This pad keeps a microscope's 14 N lamp from dropping onto living cells when its clamp is loosened. It sits in a blind round pocket, 10.8 mm across, whose floor is 14.5 mm from the surface of the anodised lamp tube, 68.9 mm in diameter. A coil spring behind it (10 mm outside, 1.2 mm wire, three active coils and closed ends, 14.7 mm free) must be 8.5 mm long in use, where it gives 64 N. The tube slides past over 65 mm several times a day, and pad and collar together have to drag with more than the lamp's weight. To let the tube in at assembly, the pad is pushed back by up to 1 mm, and the spring must not go solid. We need 3,000 a year.

The pad has to rub on an anodised tube for years without scoring it, so it is acetal, turned from 10 mm bar. At friction 0.15 on the pad and 0.2 on the collar opposite, 64 N x 0.35 = 22 N of drag against 14 N of weight.

The head is 6 mm thick: 14.5 mm of pocket less 8.5 mm of spring. At 10 mm across it has 0.4 mm of room all round. Its face is flat, because a round pad can turn in its pocket and a hollowed face would then sit crosswise on the tube.

A 7 mm stem runs inside the spring's 7.6 mm bore and keeps it straight. The stem ends 1 mm short of the pocket's floor. When the pad is pushed back it lands there with the spring still 7.5 mm long, above the 6 mm of its five coils.

The part in build123d (millimetres):

```python
"""Brake pad. Its stem guides the spring, and keeps it from going solid when the pad is pushed back to let the lamp tube in."""

from build123d import *

PAD_D = 10
PAD_L = 6
PAD_TRAVEL = 1
BRAKE_SPRING = dict(wire=1.2, outer=10, active_coils=3, free_length=14.7, fitted_length=8.5)  # 64 N
BRAKE_DEPTH = PAD_L + BRAKE_SPRING["fitted_length"]
BRAKE_PAD = [(0, 0), (PAD_D / 2, 0), (PAD_D / 2, PAD_L), (3.5, PAD_L), (3.5, BRAKE_DEPTH - PAD_TRAVEL), (0, BRAKE_DEPTH - PAD_TRAVEL)]
profile = BRAKE_PAD

with BuildPart() as part:
    with BuildSketch(Plane.XZ):
        Polygon(*profile, align=None)
    revolve(axis=Axis.Z)

result = part.part
```
